Someone with one weak hand and one stiff one sets a therapy device with this knob. Heights are in mm above the panel's face film, on the knob's axis.

- Potentiometer shaft: 6 across, ending at 12; 4.5 over its flat, which runs from 4.5 to the end. Its threaded bush, 7 across, ends at 3.5, and a nut 10 across flats ends at 1.5.
- The knob must not rub on the film.
- Scale marks on the film begin 22 from the axis and must stay visible.
- A separate round cap, 29.8 across and 2.6 thick, carries the pointer and closes the top.
- Travel is 300°, by hand; the knob must not slip or wobble on the shaft, and goes on without tools.
- 16,000 a year.

Stiff fingers want a large grip, and the scale allows one: the skirt is 42 mm across and ends 1 mm inside the marks. The knob is 15 mm high and narrows to 37 mm near its top, with 18 shallow flutes for grip.

It is moulded in ABS as a hollow cup that opens toward the panel. The hub starts 5 mm up inside, clear of bush and nut, and grips the last 6 mm of the shaft. Its flatted bore is 0.1 mm over size, and four small ribs reach 0.1 mm into the shaft's outline. They crush as the knob is pressed on, which takes up the tolerance of both parts without a screw.

The shaft's end meets the roof of the cup, 11 mm up, and so holds the skirt 1 mm off the film. A recess 30 mm across and 2 mm deep takes the cap, which is glued in and hides the roof. Nothing in this round recess sets the pointer's angle, and a cap glued in askew makes the dial read wrongly. So the cap goes in last, with the knob turned clockwise to its stop and the pointer set 150° clockwise from the top of the scale.

The model, in build123d:

```python
"""Knob. z = 0 is the skirt's lower edge, 1 mm above the panel's face film."""

import math
from build123d import *

KNOB_D = 42
KNOB_TOP_D = 36
KNOB_H = 15
KNOB_FLUTES = 18
CAP_D = 30
CAP_T = 2
HUB_FROM, CRUSH, CRUSH_R = 5, 0.1, 0.4  # four ribs in the hub crush as the knob is pressed on
POT_SHAFT = 6
POT_FLAT = 4.5
UP = (Align.CENTER, Align.CENTER, Align.MIN)


def tan(degrees):
    return math.tan(math.radians(degrees))


def turned(*outline):
    """A round body about z from its (radius, z) outline."""
    with BuildPart() as body:
        with BuildSketch(Plane.XZ):
            with BuildLine():
                Polyline(*outline, close=True)
            make_face()
        revolve(axis=Axis.Z)
    return body.part


def post(d, z0, z1, draft=0.5):
    """A round post, d across at z0, that grows toward z1 by its draft."""
    return turned((0, z0), (d / 2, z0), (d / 2 + abs(z1 - z0) * tan(draft), z1), (0, z1))


def flatted(d, flat):
    with BuildSketch() as section:
        Circle(d / 2)
        with Locations((0, d / 2 - flat)):
            Rectangle(d, d, align=(Align.CENTER, Align.MAX), mode=Mode.SUBTRACT)
    return section.sketch


rim, top, roof = KNOB_D / 2, KNOB_TOP_D / 2, KNOB_H - CAP_T - 2
with BuildPart() as knob:
    add(turned((rim, 0), (rim - 0.1, 2.5), (rim - 1, 3.5), (top + 0.5, KNOB_H - 1), (top - 0.6, KNOB_H), (CAP_D / 2, KNOB_H), (CAP_D / 2, KNOB_H - CAP_T),
               (0, KNOB_H - CAP_T), (0, roof), (top - 1.8, roof), (rim - 2.6, 0)))
    add(post(POT_SHAFT + 3.6, HUB_FROM, roof, 1))
    with BuildSketch(Plane.XY.offset(HUB_FROM)):
        add(flatted(POT_SHAFT + 0.1, POT_FLAT + 0.1))
    extrude(amount=roof - HUB_FROM, mode=Mode.SUBTRACT)
    with Locations(*PolarLocations(POT_SHAFT / 2 - CRUSH + CRUSH_R, 3, 0, 270), (0, POT_SHAFT / 2 - POT_FLAT + CRUSH - CRUSH_R)):
        add(turned((0, HUB_FROM + 0.5), (CRUSH_R, HUB_FROM + 1.5), (CRUSH_R, roof), (0, roof)))
    with PolarLocations(rim + 1.6, KNOB_FLUTES):  # finger flutes
        with Locations(Pos(0, 0, 3.5) * Rot(0, -11, 0)):
            Cylinder(2.5, KNOB_H, align=UP, mode=Mode.SUBTRACT)

result = knob.part
```
